A 2.6 kg twin spotlight hangs under the nose of an unmanned helicopter between two brackets, one on each side; 60 brackets are needed a year. Measured from the aircraft's centreline and the underside of the plate above, each bracket bolts to that plate with M6 screws 40 and 66 mm out. It holds the lamp's side face, 108 mm out, by two M5 threads 15 mm apart fore and aft, 217 mm below the plate. The lamp's centre of mass lies about 65 mm below these threads. Hard landings bring 3 g. The rotors shake everything at 19 Hz, once a turn, and at 38 Hz, twice a turn, and the bracket works in rain and spray.

One strip of 4 mm 5052-H32, 30 mm wide, does the job with a single bend. The short arm lies under the plate and the long one runs 228 mm down past the lamp's side. This alloy bends without cracking at the 5 mm inside radius, and anodising protects it against spray.

At 3 g each bracket carries 38 N, 44 mm outside its outer screw. Across the screw hole 23.4 mm of width remain, so the stress is 1,680 / 62 = 27 MPa, far below yield.

Fore and aft the long arm stands on edge and is stiff, but the 44 mm of short arm outside the outer screw twist. Their stiffness is 26,000 × 590 / 44 = 350,000 N mm per radian. At the lamp's centre of mass, 280 mm down, two brackets then give only 2 × 350,000 / 280² = 9 N/mm, and the lamp swings at about 9 Hz, which the rotors pass each time they run up. Sideways the legs bend: the two 4 mm legs with the lamp between them sway at about 17 Hz at best, close to the rotors' 19 Hz. Both ways have to be tried on a shaker, up to 38 Hz. If the lamp dances, thinner sheet is the cure, since stiffness falls with the cube of thickness. At 3 mm the swing drops to about 6 Hz and the sideways sway to 11 Hz at best, both well below 19 Hz, and the stress at 3 g rises only to 1,680 / 35 = 48 MPa. It has to be tried again too. Thicker sheet would lift first the sway and then the swing to 19 Hz, and at 7 mm the sway would come close to 38 Hz.

CAD program (build123d, mm):

```python
"""Spot hanger, as it sits on the right side. x runs aft from the strip's middle, y outward from the aircraft's centreline, and z up from the ground; the underside of the plate above is at z = 632."""

import math
from build123d import *

def sin(degrees):
    return math.sin(math.radians(degrees))


def tan(degrees):
    return math.tan(math.radians(degrees))


SIDES = (-1, 1)
UP = (0, 0, 1)
RIGHT = (0, 1, 0)
CLEARANCE = {3: 3.4, 4: 4.5, 5: 5.5, 6: 6.6, 8: 9, 10: 11}
BELLY_Z = 660
TUBE = 25
RAIL_Z = BELLY_Z - TUBE
PLATE_T = 3
SPOT_Z = 415
SPOT_HALF = 108
SPOT_BOLT_Y = (40, 66)
SPOT_T = 4


def outline(corners):
    """A flat face through (x, y) corners; a third number at a corner is its radius."""
    points, parts = [Vector(c[0], c[1]) for c in corners], []
    for k, (here, corner) in enumerate(zip(points, corners)):
        if len(corner) < 3:
            parts.append(here)
            continue
        a, b = (points[k - 1] - here).normalized(), (points[(k + 1) % len(points)] - here).normalized()
        half = a.get_angle(b) / 2
        parts.append(Edge.make_three_point_arc(here + a * corner[2] / tan(half), here + (a + b).normalized() * corner[2] * (1 / sin(half) - 1), here + b * corner[2] / tan(half)))
    face = closed(*parts)
    return face if face.normal_at().Z > 0 else -face


def closed(*parts):
    """A face bounded by curves and corner points, joined by straight lines."""
    ends = [(p @ 0, p @ 1) if isinstance(p, Edge) else (Vector(p), Vector(p)) for p in parts]
    gaps = [(a[1], b[0]) for a, b in zip(ends, ends[1:] + ends[:1])]
    edges = []
    for part, (a, b) in zip(parts, gaps):
        edges += [part] * isinstance(part, Edge) + ([Edge.make_line(a, b)] if (a - b).length > 1e-5 else [])
    return Face(Wire(edges))


def folded(path, thickness, radius):
    """The section of a bent sheet. The path is its one face, with the metal to the left; radius is the inside radius, unless a corner has its own."""
    points, face, back = [Vector(*p[:2]) for p in path], [], []
    for k, here in enumerate(points):
        ways = [(q - p).normalized() for p, q in zip(points[max(k - 1, 0):k + 1], points[max(k, 1):k + 2])]
        normals = [Vector(-w.Y, w.X) for w in ways]
        across = (normals[0] + normals[-1]) * (thickness / (1 + normals[0].dot(normals[-1])))
        turn, inside = ways[0].cross(ways[-1]).Z, (*path[k], radius)[2]
        face.append((here.X, here.Y, inside + thickness * (turn > 0))[:3 if abs(turn) > 1e-6 else 2])
        back.append(((here + across).X, (here + across).Y, inside + thickness * (turn < 0))[:3 if abs(turn) > 1e-6 else 2])
    return outline(face + back[::-1])


def rod(a, b, d):
    a, b = Vector(a), Vector(b)
    return Solid.make_cylinder(d / 2, (b - a).length, Plane(a, z_dir=b - a))


def drill(spots, way, d, depth):
    """Holes from the spots into the face that looks the given way."""
    add([rod(p, Vector(p) - Vector(way) * depth, d) for p in spots], mode=Mode.SUBTRACT)


top = RAIL_Z - PLATE_T - SPOT_T
with BuildPart() as part:
    extrude(Plane.YZ * folded([(SPOT_BOLT_Y[0] - 12, top), (SPOT_HALF, top), (SPOT_HALF, SPOT_Z - 11)], SPOT_T, 5), 15, both=True)
    drill([(0, y, top + SPOT_T) for y in SPOT_BOLT_Y], UP, CLEARANCE[6], SPOT_T)
    drill([(s * 7.5, 150, SPOT_Z) for s in SIDES], RIGHT, CLEARANCE[5], 300)

result = part.part
```
